- The main shell of a drone's right outer wing; a separate skin later closes it from below.
- Datum: leading edge at the inboard joint; x outboard, y aft, z up.
- Wing shape: 661 long, chord 258 tapering to 220, rounded tip, 12% thick, 3% camber, set at 2.9°.
- Spars, bonded in: 12 mm tube at y 41, z 2, to x 471; 10 mm tube at y 166, z −1, to x 416.
- A moulded rib caps the inboard end; its web ends 1.6 mm from the joint, and its band is 5 to 9 mm deep. Two latches hook through it at y 72 and 144, and reach 8.2 mm past the joint.
- Aileron: hinge line at y 191, z −3.7, ending at x 397. Hinges at x 132, 251 and 371 have 3 mm shanks that reach 20 ahead of the line. Travel is 22° up and 28° down. A moulded horn caps the aileron's inboard end, as far as x 14.
- Load: 60 N of lift. Mass is critical.
- 400 a year, outdoors.

Lift is only 60 N and the tubes carry its bending, so the panel has to hold the wing's shape at low weight. I mould it in bead foam. At 0.15 g/cm³ a solid outer wing would weigh over 0.4 kg, so this is an open shell with 3.5 mm walls.

The parting runs through the middle of both tubes. They are laid in from below, and the hollow draws out of the mould the same way. For that it starts 12 mm behind the leading edge, since the opening for the skin starts at 10, and at up to 11.6 along the curve at the tip. A hollow from 7.7 mm would save about 3 g, but leave a lip of 2.3 mm or more under the core. A 7 mm web follows the main spar. The rear spar lies in the front edge of solid foam, which also holds the hinges.

Four ribs, 4 mm thick, stand at x 131, 251, 371 and 491, the first three in line with the hinges. The hinge grooves are 3.1 wide and open upward, so the shanks are glued in from above. The cove leaves the aileron 0.8 mm. The last 41 mm toward the tip stay solid, to stand knocks.

The model, in FreeCAD:

```python
"""Right tip panel, drawn as the left one and mirrored.

It stands in the aircraft's frame: the brief's datum lies at (-429, 348, 210), and outboard is -x.
"""

import math
import FreeCAD as App
import Part
from FreeCAD import Vector

SPAN = 2180
WING_Y, WING_Z, CHORD, TIP_CHORD = 348, 210, 258, 220
INCIDENCE, THICKNESS, CAMBER, TIP_RISE = 2.9, 0.12, 0.03, 0.0043
EDGE = 3  # trailing edges are blunt, so that the beads fill them
OUTER_X = 429
AILERON_END = 826
TIP = [(427, 348, 1), (700, 348, 1), (960, 348, 1), (1005, 350, 1), (1035, 357, 0.96), (1055, 371, 0.88), (1070, 393, 0.76),
       (1080, 425, 0.6), (1087, 475, 0.38), (SPAN / 2, 535, 0.14)]  # x, leading edge, share of the thickness
SPARS = ((389, 212, 12, 900), (514, 209, 10, 845))  # y, z, diameter, reach
HINGE_Y = 539
HINGE_Z = 206.3
AILERON_HINGES = (132, 251, 371)
CELLS, CELL_WALL = ((358, 379), (399, 430), (434, 480), (484, 505)), 3.5  # front, rear
CELL_SPANS = ((CELLS[0][0] - 0.5, CELLS[0][1] + 0.5), (CELLS[1][0] - 0.5, CELLS[-1][1] + 0.5))
PARTING = [(300, WING_Z), (WING_Y + 3, WING_Z), *(spar[:2] for spar in SPARS), (HINGE_Y, HINGE_Z), (WING_Y + CHORD, 197), (680, 195)]  # y, z
TIP_SKIN = (1055, 522)
HOLLOW_FRONT = 12  # behind the leading edge, and so behind the front of the skin's opening: the core draws out downward
FOAM_RIB = 4
SPAR_WEB = 7
TIP_RIBS = (560, 680, 800, 920)
WEB = 1.6
BAND = 1.1
DRAFT = math.tan(math.radians(1))
RIB_W = 11
HORN_W = 14
FLAP_GAP = 0.8
TIP_RIB = [(5, 340), (9, 460, 400), (9, 526)]
PIN_D, PIN_FRONT, PIN_REAR = 3, 20, 17  # hinge shanks


def block(x0, x1, y0, y1, z0, z1):
    return Part.makeBox(x1 - x0, y1 - y0, z1 - z0, Vector(x0, y0, z0))


def prism(points, way):
    return Part.Face(Part.makePolygon([*points, points[0]])).extrude(way)


def spline(points):
    curve = Part.BSplineCurve()
    curve.interpolate(Points=points, Parameters=[float(k) for k in range(len(points))])
    return curve.toShape()


def loft(wires, ruled=False):
    return Part.makeLoft(wires, True, ruled, False, 8)


def faired(rows, count):
    """Rows at even steps, on curves that pass through the given ones and never overshoot them."""
    pairs = list(zip(rows, rows[1:]))
    steps = [math.hypot(b[0] - a[0], b[1] - a[1]) for a, b in pairs]
    rates = [[(v - u) / h for u, v in zip(a, b)] for (a, b), h in zip(pairs, steps)]
    slopes = [rates[0], *([2 * p * q / (p + q) if p * q > 0 else 0 for p, q in zip(a, b)] for a, b in zip(rates, rates[1:])), rates[-1]]
    out = []
    for i in range(count):
        s, k = i * sum(steps) / (count - 1), 0
        while k < len(steps) - 1 and s > steps[k]:
            s, k = s - steps[k], k + 1
        t, h = s / steps[k], steps[k]
        out.append([(1 + 2 * t) * (1 - t) ** 2 * a + t * (1 - t) ** 2 * h * p + t * t * (3 - 2 * t) * b + t * t * (t - 1) * h * q
                    for a, b, p, q in zip(rows[k], rows[k + 1], slopes[k], slopes[k + 1])])
    return out


def half_thickness(u, thick):
    """Of a NACA four-digit section with a blunt trailing edge, at the share u of its chord."""
    return 5 * thick * (0.2969 * u ** 0.5 - 0.126 * u - 0.3516 * u ** 2 + 0.2843 * u ** 3 - 0.1036 * u ** 4) + EDGE / 2 * u


def aerofoil(x, nose, tail, thick, mean, inset=0, end=1):
    """A section across x from y = nose to tail, about the line mean(y)."""
    def point(a):
        y = nose + a * a * (tail - nose)
        return Vector(x, y, mean(y) - math.copysign(half_thickness(a * a, thick), a))

    points = []
    for k in range(-12, 13):
        a = math.sqrt(end - inset / (tail - nose)) * k / 12
        way = (point(a + 0.001) - point(a - 0.001)).normalize()
        points.append(point(a) + Vector(0, -way.z, way.y) * inset)
    return Part.Wire([spline(points), Part.makeLine(points[-1], points[0])])


def chord_at(x):
    return CHORD - max(x - OUTER_X, 0) * (CHORD - TIP_CHORD) / (SPAN / 2 - OUTER_X)


def mean_line(y, x=0):
    u = min(max((y - WING_Y) / chord_at(x), 0), 1)
    return WING_Z - (y - WING_Y) * math.tan(math.radians(INCIDENCE)) + 4 * CAMBER * chord_at(x) * u * (1 - u) + TIP_RISE * max(x - OUTER_X, 0)


def wing_half(y, x=0):
    return half_thickness((y - WING_Y) / chord_at(x), THICKNESS * chord_at(x))


def wing_section(x, inset=0, end=1):
    return aerofoil(x, WING_Y, WING_Y + CHORD, THICKNESS * CHORD, mean_line, inset, end)


def cup_inside(section, depth, end):
    depth += 1
    return loft([section(WEB, BAND, end), section(depth, BAND - DRAFT * (depth - WEB) * 0.7, end)], ruled=True)


def rim_limit(rim):
    """All that lies between the joint face and a cup's rim, which is given as rows of depth and y."""
    (x0, y0), (x1, y1, r), (x2, y2) = rim
    turn = math.atan2(x1 - x0, y1 - y0)
    centre = Vector(x1 - r, y1 + r * math.tan(turn / 2), -100)
    start, middle, end = (centre + Vector(r * math.cos(a), r * math.sin(a), 0) for a in (-turn, -turn / 2, 0))
    sides = Part.makePolygon([end, Vector(x2, y2, -100), Vector(-5, y2 + 0.5, -100), Vector(-5, y0, -100), Vector(x0, y0, -100), start])
    wire = Part.Wire([*sides.Edges, Part.Arc(start, middle, end).toShape()])
    return Part.Face(wire).extrude(Vector(0, 0, 400))


def seat_for(limit, inside, cells):
    """What a rib takes from the foam. The foam reaches into its cup as tenons, between the cells."""
    return limit.cut(inside.cut([block(-60, 60, front, rear, -100, 300) for front, rear in cells]))


def cove(r0, r1, length):
    """The room for a control surface, in the frame of its hinge."""
    def section(x):
        r = r0 + (r1 - r0) * x / length + FLAP_GAP
        half = [(10, 2), (0, 2), (-1, 0.28)]
        points = [Vector(x, y * r, way * z * r) for way in (1, -1) for y, z in half[::way]]
        return Part.makePolygon([*points, points[0]])
    return loft([section(-10), section(length + FLAP_GAP)], ruled=True)


def hinge_grooves(places):
    """Open grooves in which the hinges' shanks are glued."""
    r = PIN_D / 2 + 0.05
    return [block(x - r, x + r, -PIN_FRONT - 0.2, PIN_REAR + 0.2, -r, 20) for x in places]


AILERON_FRAME = Vector(OUTER_X, HINGE_Y, HINGE_Z)


def lining(x, nose, tail, thick, mean, end, wall):
    """The inside of a panel's skins across x, from just behind the leading edge to the share end of the chord."""
    def point(y, way):
        def face(y):
            return mean(y) + way * half_thickness((y - nose) / (tail - nose), thick)
        return Vector(x, y, face(y) - way * wall * math.hypot(1, face(y + 0.5) - face(y - 0.5)))

    front, rear = nose + HOLLOW_FRONT, nose + end * (tail - nose)
    top, bottom = ([point(front + (rear - front) * (k / 10) ** 1.6, way) for k in range(11)][::way] for way in (1, -1))
    return Part.Wire([spline(top), Part.makeLine(top[-1], bottom[0]), spline(bottom), Part.makeLine(bottom[-1], top[0])])


def foam_wall(middle, thick, z):
    """The section of a web or rib inside a panel, with draft from the parting at z toward both skins."""
    half = [(thick / 2 + 0.7, -20), (thick / 2, 0), (thick / 2 + 0.7, 20)]
    return [(middle + way * a, z + b) for way in (1, -1) for a, b in half[::way]]


def end_walls(x0, x1, spans):
    """The foam that carries a panel's tenons."""
    return block(x0, x1, -200, 650, -30, 250).cut([block(x0, x1, front, rear, -30, 250) for front, rear in spans])


def under_parting(plan):
    below = prism([Vector(100, y, z) for y, z in [*PARTING, (PARTING[-1][0], 150), (PARTING[0][0], 150)]], Vector(1000, 0, 0))
    return below.common(prism([Vector(x, y, 150) for x, y in plan], Vector(0, 0, 100)))


def aileron_cove():
    return cove(wing_half(HINGE_Y), wing_half(HINGE_Y, AILERON_END), AILERON_END - OUTER_X).translated(AILERON_FRAME)


def tip_lining():
    return loft([lining(x, nose, WING_Y + chord_at(x), THICKNESS * chord_at(x) * share, lambda y: mean_line(y, x), 0.76, CELL_WALL)
                 for x, nose, share in faired(TIP, 40) if x < TIP_SKIN[0] + 12])


def tip_skin_room():
    end, rear = TIP_SKIN
    return under_parting([*((x, nose + 10) for x, nose, _ in TIP if x <= end), (end, rear), (TIP[0][0], rear)])


def tip_hollow():
    """Between the main spar's web, the rear spar and four ribs."""
    main, rear = SPARS
    hollow = tip_lining().common(block(OUTER_X, TIP_SKIN[0] - 6, 330, rear[0] - 2.5, 180, 240))
    web = prism([Vector(OUTER_X, y, z) for y, z in foam_wall(main[0], SPAR_WEB, main[1])], Vector(TIP_RIBS[-1] - OUTER_X, 0, 0))
    ribs = [prism([Vector(x, 330, z) for x, z in foam_wall(middle, FOAM_RIB, WING_Z)], Vector(0, 290, 0)) for middle in TIP_RIBS]
    for wall in (end_walls(OUTER_X - 1, OUTER_X + RIB_W + 2, CELL_SPANS), web, *ribs):
        hollow = hollow.cut(wall)
    return hollow


def tip_shells():
    panel = loft([aerofoil(x, nose, WING_Y + chord_at(x), THICKNESS * chord_at(x) * share, lambda y: mean_line(y, x))
                  for x, nose, share in faired(TIP, 40)])
    panel = panel.cut(block(OUTER_X - 10, OUTER_X + WEB, 300, 650, 150, 250))
    seat = seat_for(rim_limit(TIP_RIB), cup_inside(wing_section, RIB_W, 0.97), CELL_SPANS)
    panel = panel.cut(seat.translated(Vector(OUTER_X, 0, 0)))
    panel = panel.cut(aileron_cove())
    panel = panel.cut(block(OUTER_X, OUTER_X + HORN_W + FLAP_GAP, TIP_RIB[-1][1], 560, 180, 240))
    panel = panel.cut(tip_hollow())
    panel = panel.cut([Part.makeCylinder(d / 2, reach + 0.5 - OUTER_X, Vector(reach + 0.5, y, z), Vector(-1, 0, 0))
                       for y, z, d, reach in SPARS])
    return panel.cut([groove.translated(AILERON_FRAME) for groove in hinge_grooves(AILERON_HINGES)])


def make_left_tip_panel():
    return tip_shells().cut(tip_skin_room()).removeSplitter()


part = make_left_tip_panel()

result = part.mirror(Vector(0, 0, 0), Vector(1, 0, 0))
Part.show(result)
```
